On an ironing board's hinge axle, an 8 mm plated pin, two legs must stay centred between two rails. Something has to fill the space on each side; that is your part.

Measured from the board's middle, the leg's flat outer face is at 39.5 mm and the rail's inner face at 74.4 mm. Both are painted, and the leg must still turn freely. The only load is sideways, when someone drags the board by its top.

Room is tight in one place. With the board folded, another leg's tube lies alongside, from 42.5 to 61.5 mm out, and its surface comes within 6.7 mm of the axle's centre. The part is slipped in before the axle is pushed through. Two per board: 300,000 a year.

Plain steel tube does this job: S235, sawn to length, deburred by tumbling and zinc plated, because it rubs on the axle and paint would wear off.

The space is 34.9 mm wide. The sleeve is 34.4 mm long, which leaves 0.5 mm for the paint on both faces and for the leg to turn.

The folded leg decides the outside diameter. At 10 mm the sleeve's surface is 5 mm from the axle's centre and 1.7 mm from that tube. With a 0.8 mm wall the bore is 8.4 mm, so the sleeve slips over the 8 mm axle and turns on it. The wall still gives a ring wide enough to bear on the leg and the rail.

CAD program (FreeCAD, mm):

```python
"""Hinge sleeve, along x; the origin is the sleeve's own middle, not the board's."""

import FreeCAD as App
import Part
from FreeCAD import Vector

RAIL_X = 75
RAIL_T = 0.6
TUBE_D = 19
INNER_X = 30
WELD_PLAY = 0.5
SLEEVE_D = 10
SLEEVE_WALL = 0.8
SLEEVE_L = RAIL_X - RAIL_T - INNER_X - TUBE_D / 2 - WELD_PLAY
d = SLEEVE_D
wall = SLEEVE_WALL
length = SLEEVE_L

origin = Vector(0, 0, 0)
x_axis = Vector(1, 0, 0)

outer = Part.makeCylinder(d / 2, length / 2, origin, x_axis)
bore = Part.makeCylinder(d / 2 - wall, length / 2, origin, x_axis)
half = outer.cut(bore)

result = half.fuse(half.mirror(origin, x_axis))
Part.show(result)
```
